A servo motor's stator is a bonded stack of these sheets, 90 mm long, skewed evenly by 20° from end to end. All sizes are from the shaft axis.

- Outside: shrunk into an aluminium housing bored to 79.86 mm, about 0.14 mm tight.
- Inside: a six-pole rotor, 45.0 mm across, turns at up to 3,000 rpm. Its magnets cover 54° each and put 0.73 T into the gap.
- Winding: nine coils in one layer, each of 88 turns of 0.56 mm wire, plus slot insulation.
- A 3 mm dowel in the housing, its tip at radius 39.1 mm, must fix the stack's angle. It sits 2 mm from the stack's front end.
- 900,000 sheets a year.

Alternating flux calls for thin insulated sheet. M400-50A, 0.5 mm thick and coated with baking varnish, gives 180 sheets a stack; a progressive die is the only sensible way to make 900,000 a year.

The outside is 80 mm for the shrink fit, and the 46 mm bore leaves 0.5 mm round the rotor. Nine coils have 18 sides, hence 18 slots. Teeth 3.8 mm wide with parallel flanks carry 0.73 × 8.0 / 3.8 = 1.5 T over their whole height. The 5.5 mm yoke carries half a pole, about 1.4 T.

That leaves about 63 mm² a slot for 21.7 mm² of copper and its insulation. The mouth is 2 mm wide, so the wires can be drawn in.

One notch takes the dowel. It lies behind a tooth, where the yoke can spare the metal. It is 3.6 mm wide because the skew shifts the sheets by about 0.2 mm either way across the dowel.

CAD program (CadQuery, mm):

```python
"""Stator sheet. The notch behind one tooth takes the skewing bar, and then the housing's dowel."""

import math
import cadquery as cq

SHEET_T, SHEETS = 0.5, 180
STACK_L = SHEETS * SHEET_T
STATOR_D, STATOR_BORE = 80, 46
SLOTS = 18
SLOT_PITCH = 360 / SLOTS
SKEW = SLOT_PITCH
TOOTH_W, SLOT_MOUTH, TIP_H, SLOT_TOP_R, SLOT_ROOT_R, SLOT_CORNER = 3.8, 2, 0.8, 25, 34.5, 2.5
STACK_PIN_Z = 2
STACK_PIN_TURN = 270
NOTCH_W, NOTCH_R = 3.6, 38.9


def skew_at(z):
    return SKEW * z / STACK_L


def slot_half_width(r):
    """Between teeth with parallel flanks."""
    half_pitch = math.radians(SLOT_PITCH / 2)
    return r * math.tan(half_pitch) - TOOTH_W / 2 / math.cos(half_pitch)


def slot_corners():
    """The slot that lies along X."""
    inside, tip, mouth = STATOR_BORE / 2 - 1, STATOR_BORE / 2 + TIP_H, SLOT_MOUTH / 2
    a, b = slot_half_width(SLOT_TOP_R), slot_half_width(SLOT_ROOT_R)
    return [
        (inside, -mouth), (tip, -mouth), (SLOT_TOP_R, -a), (SLOT_ROOT_R, -b),
        (SLOT_ROOT_R, b), (SLOT_TOP_R, a), (tip, mouth), (inside, mouth),
    ]


NOTCH_TURN = STACK_PIN_TURN - skew_at(STACK_PIN_Z)
NOTCH = [
    (STATOR_D / 2 + 0.3, -NOTCH_W / 2),
    (STATOR_D / 2 + 0.3, NOTCH_W / 2),
    (NOTCH_R, NOTCH_W / 2),
    (NOTCH_R, -NOTCH_W / 2),
]

notch = (
    cq.Workplane("XY")
    .polyline(NOTCH).close()
    .extrude(SHEET_T)
    .edges("|Z and <X").fillet(0.3)
    .rotate((0, 0, 0), (0, 0, 1), NOTCH_TURN)
)
slot = (
    cq.Workplane("XY")
    .polyline(slot_corners()).close()
    .extrude(SHEET_T)
    .edges("|Z and >X").fillet(SLOT_CORNER)
)

part = (
    cq.Workplane("XY")
    .circle(STATOR_D / 2)
    .circle(STATOR_BORE / 2)
    .extrude(SHEET_T)
    .cut(notch)
)
for i in range(SLOTS):
    part = part.cut(slot.rotate((0, 0, 0), (0, 0, 1), i * SLOT_PITCH))

result = part
```
